- Sits between two screw heads and the top of a drone's propeller hub, and spreads their pull.
- Hub: carbon, 24 x 20 mm, 6 mm thick, with a 4 mm centre hole and two screw holes 12 mm apart.
- Screws: M3 x 25, button heads 5.7 mm across. Below the hub they pass a 12.5 mm adapter and then enter the motor's thread, where they need at least 4.5 mm.
- Nothing stands up through the hub's centre hole.
- Load: 18 N of thrust, which lifts the hub against the washer, and 0.4 N m of torque.
- Turns at up to 6,200 rpm, outdoors.
- 240 a year.

Thrust lifts the propeller off its seat, so everything passes through what lies under the screw heads. Two bare heads would press on 35 mm² of carbon. A disc 18 mm across touches about 226 mm², but at 1.5 mm thick it spreads the pull only about 1.5 mm beyond each head. That still makes some 88 mm², two and a half times what the bare heads have.

That diameter also just covers the heads, whose outer edges lie 6 + 2.85 = 8.85 mm from the axis. A round part with two holes opposite each other is balanced by its shape.

The thickness is 1.5 mm. With hub and adapter it takes 20 mm of the 25 mm screw and leaves 5 mm in the motor's thread; a 2.5 mm disc would leave only 4. The holes are 3.2 mm, close round the screws. It is laser-cut from 6061-T6 sheet, since a flat outline needs nothing more, then deburred and anodised, because bare aluminium corrodes against carbon in the wet.

CAD program (CadQuery, mm):

```python
"""Prop washer."""

import cadquery as cq

ADAPTER_D = 18
PROP_PITCH = 12
WASHER_T = 1.5
PROP_CLEAR = 3.2


def both(points):
    """The points, and their mirror images across the middle."""
    return [(s * x, y) for s in (1, -1) for x, y in points]


PROP_HOLES = both([(PROP_PITCH / 2, 0)])

result = (
    cq.Workplane("XY")
    .circle(ADAPTER_D / 2)
    .pushPoints(PROP_HOLES)
    .circle(PROP_CLEAR / 2)
    .extrude(WASHER_T)
)
```
